Where a Ø5 mm PVC-jacketed data cable leaves a metal plug housing, it needs protection from sharp bending. The housing is in two halves that close round this part.

Interfaces, in mm along the cable from the front face of the housing's pocket:
- Pocket 0 to 2.0, 9.4 wide and 5.7 high, centred on the cable.
- Round passage Ø6.5 from 0 to the housing's rear face at 4.5. It runs through the pocket too, and reaches 0.4 beyond its top and bottom.
- A pull strap runs round the part behind the housing, through an opening 9.2 wide, and slides 2.5 along it.

Requirements:
- It must not slide or turn in the housing.
- 20 N sideways at its rear end, in any direction.
- End no more than 40 behind the housing.
- Up to 70 °C, dry.
- 400,000 a year, with no side cores in the tool.

A soft part that must stay put on a PVC jacket is best moulded straight onto it. I choose a TPE grade that bonds to PVC, in a tool parted through the cable's axis.

Inside the housing, a flange 9 x 5.6 and 1.8 thick fills the pocket with small play, so the boot can neither slide nor turn. The neck is Ø6.6 in a Ø6.5 passage and is lightly pinched.

Behind the housing the boot is 27.2 long and tapers from Ø8 to Ø6.8. Its wall thins from 1.5 to 0.9 mm, so it gets softer toward the tail. Ø8 also leaves 0.6 mm on each side in the strap's opening.

Six slots, 1.2 wide at 3.3 pitch, cut in alternately from the sides and from above and below. Each leaves two bridges 2 mm wide, so the boot bends both ways. All of them open along the tool's pull and need no side cores. How it stands up to 20 N has to be tested. There is a small dimple near the tail.

The model, in FreeCAD:

```python
"""Boot. x runs along the cable toward the boot's tail: the front face of the housing's pocket is at x = 53, the housing's rear face at x = 57.5. The cable's axis is at y = 0, z = 5."""

import math

import FreeCAD as App
import Part
from FreeCAD import Vector

STOP = 47.5
EDGE_R = 0.4
CLEAR = 0.1
HEAD_L = 10
END = STOP + HEAD_L
AXIS, CABLE_D = 5, 5
SLEEVE_D = 5.9
BRAID_T = 0.3
BORE = SLEEVE_D + 2 * BRAID_T
ROOT_X, ROOT_L, ROOT_W, ROOT_H, ROOT_R, NECK_D = 53.1, 1.8, 9, 5.6, 1, BORE + CLEAR  # the boot's flange and neck in the housing
BOOT_X, BOOT_END, BOOT_D, BOOT_END_D, BOOT_CROWN, DIMPLE_X, DIMPLE_D = END + 0.3, 85, 8, 6.8, 0.1, 82.5, 0.8
SLOT_X, SLOT_PITCH, SLOT_W, SLOTS, WEB = 62, 3.3, 1.2, 6, 2
bored = True

X = Vector(1, 0, 0)
center = Vector(0, 0, AXIS)

# Crowned outline, from the tail to the housing
tail = Vector(BOOT_END, BOOT_END_D / 2, AXIS)
front = Vector(BOOT_X, BOOT_D / 2, AXIS)
chord = front - tail
middle = (tail + front) * 0.5 + Vector(chord.y, -chord.x, 0).normalize() * BOOT_CROWN
crown = Part.Arc(tail, middle, front).toShape().Curve

# Rounding of the tail's edge, tangent to the crown and to the end face
round_x = BOOT_END - EDGE_R
round_y = crown.Center.y + math.sqrt((crown.Radius - EDGE_R) ** 2 - (round_x - crown.Center.x) ** 2)
round_center = Vector(round_x, round_y, AXIS)
outward = (round_center - crown.Center).normalize()
round_start = round_center + X * EDGE_R
round_middle = round_center + (outward + X).normalize() * EDGE_R
round_end = round_center + outward * EDGE_R

sides = Part.makePolygon([
    front,
    Vector(BOOT_X, NECK_D / 2, AXIS),
    Vector(ROOT_X, NECK_D / 2, AXIS),
    Vector(ROOT_X, 0, AXIS),
    Vector(BOOT_END, 0, AXIS),
    round_start,
])
outline = Part.Wire([
    Part.Arc(round_start, round_middle, round_end).toShape(),
    Part.Arc(round_end, middle, front).toShape(),
    *sides.Edges,
])
boot = Part.Face(outline).revolve(center, X, 360)

# Flange that the housing's two halves shut in; it keeps the boot from sliding and turning
flange = Part.makeBox(ROOT_L, ROOT_W, ROOT_H, Vector(ROOT_X, -ROOT_W / 2, AXIS - ROOT_H / 2))
flange = flange.makeFillet(ROOT_R, [e for e in flange.Edges if e.BoundBox.XLength > ROOT_L / 2])
boot = boot.fuse(flange).removeSplitter()

# Slots, in turn from the sides and from above and below
for n in range(SLOTS):
    slot = Part.makeBox(
        SLOT_W, BOOT_D, BOOT_D,
        Vector(SLOT_X + n * SLOT_PITCH - SLOT_W / 2, WEB / 2, AXIS - BOOT_D / 2),
    )
    for angle in (90 * n, 90 * n + 180):
        boot = boot.cut(slot.rotated(center, X, angle))

dimple = Part.makeCylinder(DIMPLE_D / 2, 1, Vector(DIMPLE_X, 0, AXIS + BOOT_END_D / 2 - 0.15))
boot = boot.cut(dimple)

if bored:
    boot = boot.cut(Part.makeCylinder(CABLE_D / 2, 2 * BOOT_END, center, X))

result = boot.removeSplitter()
Part.show(result)
```
